Floor of a spray drone's hub; 300 a year, outdoors, hosed down. From the centre (x right, y forward), six arms lie at 0°, 60° and so on. Each pulls outward with 2.4 kN through two M6 screws at radius 222, ±17 across, on a block 46 wide ending at 230; M3 cradle screws sit at 165, ±19.5. Midway between arms, wall tabs 20 x 1.5 sit at 190.75, ±22, and M3 spacers at 183, ±50. More M3: (±131.5, ±30), (±126, ±88), (±50, ±128.5), (±31, ±20), (±37, −100), (46, −167), (10, −143), (−10, −167), (−46, −143), and radius 116, ±29 at 330°. M6: (−13, −88.8). M4 clinch nuts, 5.4 holes: (±120, ±98), (±120, ±138). M4 tank posts: (±68.1, ±176), (±60.9, ±160). Hex-key access: (±87.3, ±157.8). Grommets, 12 holes: (166, −72), (−166, 72).

The arms load this plate in its own plane, so thin strong sheet does the work: 7075-T6, 1.52 mm thick, laser-cut and anodised. All features are through-cuts, so one flat profile makes the part.

The outline is a hexagon 392 mm across flats, with a 48 mm wide ear at each arm reaching 231 mm from the centre. That covers the whole 46 mm block. Across an ear's two 6.6 mm holes, 34.8 × 1.52 = 53 mm² remains, so 2.4 kN makes 45 MPa. Bearing on two M6 screws would be 131 MPa if friction let go.

M3, M4 and M6 screws get 3.4, 4.5 and 6.6 mm holes. The wall tabs' slots are 1.7 mm wide, 0.2 over the tab. Four 8 mm holes pass a hex key to the tank bolts below. Six 5 mm drains, 176 mm out between the arms, let washing water leave. Outer corners are rounded to 4 mm.

CAD program (FreeCAD, mm):

```python
"""Bottom plate."""

import math
import FreeCAD as App
import Part
from FreeCAD import Vector

INCH = 25.4
CLEAR = {3: 3.4, 4: 4.5, 5: 5.3, 6: 6.6}  # clearance holes
ARMS = 6
ARM_STEP = 360 / ARMS
PLATE_T = 0.06 * INCH
HUB_FLAT, EAR_END, EAR_W = 196, 231, 48
STRIP_AT = 190
STRIP_T = 1.5
TAB_AT = 22
TAB_W = 20
TAB_PLAY = 0.2
BLOCK_AT = 222
BLOCK_SCREW_Y = 17
CLAMP_AT = 165
CLAMP_SCREW_Y = 19.5
SPACER_AT = 183
SPACER_SIDE = 50
HATCH_PILLARS = ((131.5, 30), (126, 88), (50, 128.5))  # more M3 spacers, mirrored in x and y
SOCKET_X = 28
SOCKET_Y = -155
SOCKET_EARS = ((18, -12), (-18, 12))
GROMMET_HOLE = 12
BELLY_WAYS = ((166, -72), (-166, 72))  # pump leads and aerial
DRAIN_AT, DRAIN_D, DRIVER_HOLE = 176, 5, 8
BOARD_HOLES = (62, 40)
PLUS = -1
TERMINAL_X = 13
TERMINAL_Y = -38
MODULE_AT = 116
REGULATOR_EAR = 29
FUSE_PITCH = 2 * INCH
REGULATOR_SIDE = 5
HOOD_EAR = (37, -100)
LEG_Y = 118
SADDLE_X = 120
SADDLE_SCREW = 20
CLINCH_HOLE = 5.4
HANGER_AT = (64.5, 168)
HANGER_TURN = 24
POST_PITCH = 17.5
SHOE_REACH = 25
BOTH = (-1, 1)


def turned_by(angle, u, v=0):
    a = math.radians(angle)
    return (u * math.cos(a) - v * math.sin(a), u * math.sin(a) + v * math.cos(a))


def side_angle(k):
    return ARM_STEP * (k + 0.5)


def on_shoe(shoe, u, v=0):
    x, y, angle = shoe
    du, dv = turned_by(angle, u, v)
    return (x + du, y + dv)


BLOCK_SCREWS = [turned_by(ARM_STEP * k, BLOCK_AT, s * BLOCK_SCREW_Y) for k in range(ARMS) for s in BOTH]
CLAMP_SCREWS = [turned_by(ARM_STEP * k, CLAMP_AT, s * CLAMP_SCREW_Y) for k in range(ARMS) for s in BOTH]
RIM_SPACERS = [turned_by(side_angle(k), SPACER_AT, s * SPACER_SIDE) for k in range(ARMS) for s in BOTH]
HATCH_SCREWS = [(s * x, t * y) for x, y in HATCH_PILLARS for s in BOTH for t in BOTH]
SPACERS = RIM_SPACERS + HATCH_SCREWS
BOARD_SCREWS = [(s * BOARD_HOLES[0] / 2, t * BOARD_HOLES[1] / 2) for s in BOTH for t in BOTH]
SADDLES = [(s * SADDLE_X, t * LEG_Y) for t in BOTH for s in BOTH]
SADDLE_SCREWS = [(x, y + s * SADDLE_SCREW) for x, y in SADDLES for s in BOTH]
SHOE_AT = [(s * HANGER_AT[0], t * HANGER_AT[1], 90 - s * (90 + t * HANGER_TURN)) for s in BOTH for t in BOTH]  # x, y, angle
POSTS = [on_shoe(shoe, 0, s * POST_PITCH / 2) for shoe in SHOE_AT for s in BOTH]
TANK_BOLTS = [on_shoe(shoe, SHOE_REACH) for shoe in SHOE_AT]
SOCKETS = [(s * SOCKET_X, SOCKET_Y) for s in BOTH]
SOCKET_SCREWS = [(x + u, y + v) for x, y in SOCKETS for u, v in SOCKET_EARS]
HOOD_SCREWS = [(s * HOOD_EAR[0], HOOD_EAR[1]) for s in BOTH]
INSULATOR_AT = (PLUS * TERMINAL_X, TERMINAL_Y - FUSE_PITCH)
REGULATOR_SCREWS = [turned_by(side_angle(REGULATOR_SIDE), MODULE_AT, s * REGULATOR_EAR) for s in BOTH]


def drills(points, diameter):
    return [Part.makeCylinder(diameter / 2, PLATE_T + 2, Vector(x, y, -1)) for x, y in points]


def tab_slot(angle, v):
    """Cutter for one strip tab, v along the side from its middle."""
    r, h = (STRIP_T + TAB_PLAY) / 2, TAB_W / 2

    def at(du, dv):
        x, y = turned_by(angle, STRIP_AT + STRIP_T / 2 + du, v + dv)
        return Vector(x, y, -1)

    wire = Part.Wire([
        Part.LineSegment(at(r, -h), at(r, h)).toShape(),
        Part.Arc(at(r, h), at(0, h + r), at(-r, h)).toShape(),
        Part.LineSegment(at(-r, h), at(-r, -h)).toShape(),
        Part.Arc(at(-r, -h), at(0, -h - r), at(r, -h)).toShape(),
    ])
    return Part.Face(wire).extrude(Vector(0, 0, PLATE_T + 2))


def hub_plate():
    """Outline, with the holes for the arm blocks' M6 screws and for the M3 spacers."""
    half = math.radians(ARM_STEP / 2)
    ear_root = (HUB_FLAT - EAR_W / 2 * math.sin(half)) / math.cos(half)  # where an ear leaves the hexagon
    ear = ((ear_root, -EAR_W / 2), (EAR_END, -EAR_W / 2), (EAR_END, EAR_W / 2), (ear_root, EAR_W / 2))
    points = [Vector(*turned_by(ARM_STEP * k, u, v)) for k in range(ARMS) for u, v in ear]
    outline = Part.makePolygon(points + points[:1])
    hub = Part.Face(outline).extrude(Vector(0, 0, PLATE_T))
    hub = hub.makeFillet(4, [e for e in hub.Edges if e.BoundBox.ZLength > PLATE_T / 2])
    return hub.cut(drills(BLOCK_SCREWS, CLEAR[6]) + drills(SPACERS, CLEAR[3]))


cutters = [tab_slot(side_angle(k), s * TAB_AT) for k in range(ARMS) for s in BOTH]
cutters += drills(CLAMP_SCREWS + BOARD_SCREWS + SOCKET_SCREWS + HOOD_SCREWS + REGULATOR_SCREWS, CLEAR[3])
cutters += drills(POSTS, CLEAR[4])
cutters += drills(SADDLE_SCREWS, CLINCH_HOLE)
cutters += drills([INSULATOR_AT], CLEAR[6])
cutters += drills([turned_by(side_angle(k), DRAIN_AT) for k in range(ARMS)], DRAIN_D)
cutters += drills(TANK_BOLTS, DRIVER_HOLE)
cutters += drills(BELLY_WAYS, GROMMET_HOLE)

result = hub_plate().cut(cutters)
Part.show(result)
```
